Two large joints of a robot arm each need a carrier for their motor, tail bearing and brake. z = 0 is the seat of the reducer's flange, +z points to the motor.

- The reducer's body, 115 mm, reaches z = 32.5. A ring of the joint casting ends at z = 10; twelve M5 screws come through it on 132 mm, evenly spaced, the first at 15 degrees.
- Stator: 115 x 25 mm from z = 40.5. Windings stand out 6.5 mm at each end, between 90 and 111 mm diameter. Leads leave at 120 degrees.
- The rotor ends at z = 67.5, with a 0.6 mm magnetic gap. Its tail runs in a 25 x 37 x 7 bearing under a 1 mm wave spring.
- Brake: three M3 screws at radius 33 mm, at 60, 180 and 300 degrees.
- Heat bridge: two M3 screws, 51 mm out along 120 degrees and 12 mm to each side.

It enters through a 145 mm opening. Keep it short. The motor gives 4.3 N m. 600 a year.

The 0.6 mm gap decides how this is made. Reducer pilot, stator seat and bearing seat must share one axis, so I turn it from 6061 and bore all three in one chucking. Body and stator are both 115 mm, so one straight bore serves them. The aluminium also carries heat away from the windings and the bridge.

The wall is 2.7 mm round the stator. A 143 mm flange, 9 mm thick, takes the M5 threads and still passes the opening.

To save 5 mm of length, the bearing reaches in among the windings, at z = 68.5, just behind the rotor. An annular pocket to z = 73 keeps the rear wall 1 mm off the copper. Behind the pocket 5 mm of wall is left, and the heat bridge's M3 threads go right through it. The brake's threads are further in, where the wall is 9.5 mm thick, and can stay blind. A 7.5 mm side hole lets the leads out.

CAD program (CadQuery, mm):

```python
"""Shoulder motor housing."""

import cadquery as cq

PITCH = {3: 0.5, 4: 0.7, 5: 0.8, 6: 1, 8: 1.25, 10: 1.5}  # ISO metric coarse
TAP_DRILL = {3: 2.5, 4: 3.3, 5: 4.2, 6: 5, 8: 6.8, 10: 8.5}
LEAD_IN = 0.5
SLIP = 0.01


class LargeBrake:
    shaft = 25  # also the tail bearing's bore


BEARING_W, BEARING_RISE = 7, 12  # 6804 and 6805: width, and outside less bore
WAVE_ROOM, BEARING_LIP = 1, 1.5
POST_R, POST_ANGLES, POST_THREAD = 33, (60, 180, 300), 6  # standoffs
NOTCH_ANGLES = (0, 120, 240)
BRIDGE_SCREWS = [(51, -12), (51, 12)]


class ShoulderDrive:
    """A hollow strain wave unit and its frameless motor. z = 0 is the reducer's seat, +z points to the motor."""
    pcd = 132
    m = 5
    body_d = 115
    in_z = 39.5
    stator_d = 115
    stack = 25
    winding = 6.5
    ring = 10  # the joint casting's seat ring
    clamp = 9  # the motor housing's flange
    brake = LargeBrake
    nest = 5  # the tail bearing reaches so far in among the windings

    clamp_r = pcd / 2 + m + 0.5
    stack_z = in_z + 1
    room_z = stack_z + stack + winding + 1
    bearing_z = room_z + 0.5 - nest
    back_z = bearing_z + BEARING_W + WAVE_ROOM + BEARING_LIP
    lead_hole = winding + 1
    lead_z = room_z - lead_hole / 2


REDUCER_SCREWS = 12
MOTOR_WALL = 2.75
STATOR_STOP = 1.2
WINDING_ROOM = 16.5


def motor_housing(d):
    """Centred on the reducer's body; it carries the stator, the tail bearing, the brake and the board."""
    body, bearing = d.body_d / 2 + SLIP, (d.brake.shaft + BEARING_RISE) / 2 + SLIP
    barrel, shoulder = d.stator_d / 2 + MOTOR_WALL, d.stack_z + d.stack
    back, room = barrel - 1, body - STATOR_STOP
    flange_z = d.ring + d.clamp

    # Half of the round piece, as (radius, z)
    housing = (
        cq.Workplane("XZ")
        .polyline([
            (body, d.ring + LEAD_IN), (body + LEAD_IN, d.ring),
            (d.clamp_r, d.ring),
            (d.clamp_r, flange_z - LEAD_IN), (d.clamp_r - LEAD_IN, flange_z),
            (barrel, flange_z), (barrel, d.back_z - 1), (back, d.back_z),
            (bearing - 2.5, d.back_z), (bearing - 2.5, d.back_z - BEARING_LIP),
            (bearing, d.back_z - BEARING_LIP),
            (bearing, d.bearing_z + LEAD_IN), (bearing + LEAD_IN, d.bearing_z),
            (room - WINDING_ROOM, d.bearing_z), (room - WINDING_ROOM, d.room_z),
            (room, d.room_z), (room, shoulder), (body, shoulder),
        ])
        .close()
        .revolve(360, (0, 0, 0), (0, 1, 0))
    )

    # Bridge screws
    bridge = (
        cq.Workplane("XY", origin=(0, 0, d.back_z))
        .transformed(rotate=(0, 0, NOTCH_ANGLES[1]))
        .pushPoints(BRIDGE_SCREWS)
        .circle(3 / 2)
        .extrude(-(d.back_z - d.room_z))
    )
    housing = housing.cut(bridge)

    # Reducer screws, half a step off the x axis
    screws = (
        cq.Workplane("XY", origin=(0, 0, flange_z))
        .polarArray(d.pcd / 2, 180 / REDUCER_SCREWS, 360, REDUCER_SCREWS)
        .circle(d.m / 2)
        .extrude(-d.clamp)
    )
    housing = housing.cut(screws)

    # Blind threads for the standoffs, drilled three pitches deeper
    for diameter, depth in ((3, POST_THREAD), (TAP_DRILL[3], POST_THREAD + 3 * PITCH[3])):
        posts = (
            cq.Workplane("XY", origin=(0, 0, d.back_z))
            .polarArray(POST_R, POST_ANGLES[0], 360, len(POST_ANGLES))
            .circle(diameter / 2)
            .extrude(-depth)
        )
        housing = housing.cut(posts)

    # Hole for the motor's leads
    lead = (
        cq.Workplane(cq.Plane(origin=(barrel, 0, d.lead_z), xDir=(0, 0, -1), normal=(1, 0, 0)))
        .circle(d.lead_hole / 2)
        .extrude(-(MOTOR_WALL + 2))
        .rotate((0, 0, 0), (0, 0, 1), NOTCH_ANGLES[1])
    )
    return housing.cut(lead)


result = motor_housing(ShoulderDrive)
```
